This is the moving plug of a trumpet's first valve. Depths are from its top face at rest; bearings run clockwise from the front, seen from above.

The casing has a honed 17 mm bore and four 11.7 mm ports: inlet 40.5 mm at 335°, loop entry 29.4 at 145.5°, loop return 48.5 at 99.9°, outlet 45.0 at 214.5°. At rest, inlet joins outlet. Pressed 16 mm down, inlet joins loop entry and loop return joins outlet. The cap's floor is 79 mm deep.

A barrel is soldered into the top: 13.9 mm outside, 11.5 mm bore, with a flat 6.27 mm from the axis at the front that sets its angle, entering 3 mm.

A spring of 1.8 N at rest lifts it, so keep it light. It runs on oil in wet breath at 0.2 bar. We make 3,000 a year, and cannot bend tube tighter than 2.5 diameters.

Three passages must cross inside 17 mm. Bent liners in a shell would be lighter, but no tube of ours turns that tightly, so I mill them from stainless 303 bar, which stands wet breath and runs well on brass.

Each passage is two 11.7 mm drillings that meet in an 11.75 mm ball, so the turn has no sharp ledge. The two passages for the pressed position open 16 mm higher on the piston than the ports they serve.

The body is 58 mm long, which leaves 5 mm above the cap's floor when pressed. I grind it to 16.98 mm and lap it to its casing.

Recesses 5.5 mm deep, 11.5 mm wide at the top and 14.5 mm at the foot, take out weight. The barrel's seat is a 14 mm D with its flat at 6.3 mm. A 0.7 mm chamfer at the foot leads it into the bore.

CAD program (FreeCAD, mm):

```python
"""First piston, at rest. z runs up, with the top face at z = -21; y runs to the front and x to the right."""

import FreeCAD as App
import Part
from FreeCAD import Vector
from math import atan2, cos, degrees, radians, sin, sqrt

TUBE, WALL = 12.5, 0.4
BORE = TUBE - 2 * WALL
LAP = 3
CROOK_R = 10
NEAR, WIDE = 5.5, 11.5  # sideways from a valve's axis to the tubes that turn into its ports
LOWER, THROUGH = -69.5, -66
TAIL = (-NEAR, THROUGH)
FIRST_UP, FIRST_LOW = (NEAR, LOWER + sqrt((2 * CROOK_R) ** 2 - (WIDE - NEAR) ** 2)), (WIDE, LOWER)
CASING_BORE = 17
PISTON_LEAD = 0.7
PORT = BORE  # ports and passages carry the full bore
LINK_Z = -61.5
LINK_BEARING = 25
SETBACK = {NEAR: 8, WIDE: 2}  # from a valve's axis to where such a tube turns into its port, along the tube
STROKE = 16
PISTON, PISTON_TOP, PISTON_END = CASING_BORE - 0.02, -21, -79  # ground to its own honed casing, and lapped in
PISTON_HOLLOW, HOLLOW_DEPTH = 14.5, 5.5  # the recess in its foot; one as deep lightens its top
AIM = 8.8  # the radius at which a passage is centred on its port
ELBOW = PORT + 0.05  # the ball in which a passage turns
# with the piston down, where the passages turn: into the slide, out of it, straight on
ELBOWS = [Vector(0.9, -1.4, -50.5), Vector(0.5, -1.4, -69), Vector(-0.9, 0.1, -82.7)]
BARREL_SEAT = 14
BARREL_BORE = 11.5
BARREL_FLAT = 6.3  # from the axis; it keys the barrel's slots to the piston's passages


def bearing(angle):
    return Vector(sin(radians(angle)), cos(radians(angle)), 0)


def port(leg):
    return leg[1], degrees(atan2(leg[0], -SETBACK[abs(leg[0])]))


# (z, bearing) of the inlet, the way into the slide, the way back from it, and the outlet
PORTS = [(LINK_Z, -LINK_BEARING), port(FIRST_UP), port(FIRST_LOW), port(TAIL)]


def passages():
    """(elbow, direction) of the six holes in a piston that is up."""
    inlet, into, back, outlet = [bearing(angle) * AIM + Vector(0, 0, z) for z, angle in PORTS]
    rise = Vector(0, 0, STROKE)
    mouths = [(inlet, into), (back, outlet), (inlet - rise, outlet - rise)]
    return [
        (elbow + rise, (mouth - elbow).normalize())
        for elbow, pair in zip(ELBOWS, mouths)
        for mouth in pair
    ]


def piston_body():
    body = Part.makeCylinder(PISTON / 2, PISTON_TOP - PISTON_END, Vector(0, 0, PISTON_END))
    body = body.makeChamfer(0.3, [e for e in body.Edges if e.CenterOfMass.z > PISTON_TOP - 0.01])
    body = body.makeChamfer(PISTON_LEAD, [e for e in body.Edges if e.CenterOfMass.z < PISTON_END + 0.01])
    body = body.cut(Part.makeCylinder(BARREL_BORE / 2, HOLLOW_DEPTH, Vector(0, 0, PISTON_TOP - HOLLOW_DEPTH)))
    return body.cut(Part.makeCylinder(PISTON_HOLLOW / 2, HOLLOW_DEPTH, Vector(0, 0, PISTON_END)))


half_flat = sqrt((BARREL_SEAT / 2) ** 2 - BARREL_FLAT**2)
seat_z = PISTON_TOP - LAP
left = Vector(-half_flat, BARREL_FLAT, seat_z)
right = Vector(half_flat, BARREL_FLAT, seat_z)
arc = Part.Arc(left, Vector(0, -BARREL_SEAT / 2, seat_z), right)
flat = Part.LineSegment(right, left)
seat = Part.Face(Part.Wire([arc.toShape(), flat.toShape()])).extrude(Vector(0, 0, LAP))
piston = piston_body().cut(seat)

for elbow in ELBOWS:
    piston = piston.cut(Part.makeSphere(ELBOW / 2, elbow + Vector(0, 0, STROKE)))
for elbow, direction in passages():
    piston = piston.cut(Part.makeCylinder(PORT / 2, 25, elbow, direction))

result = piston.removeSplitter()
Part.show(result)
```
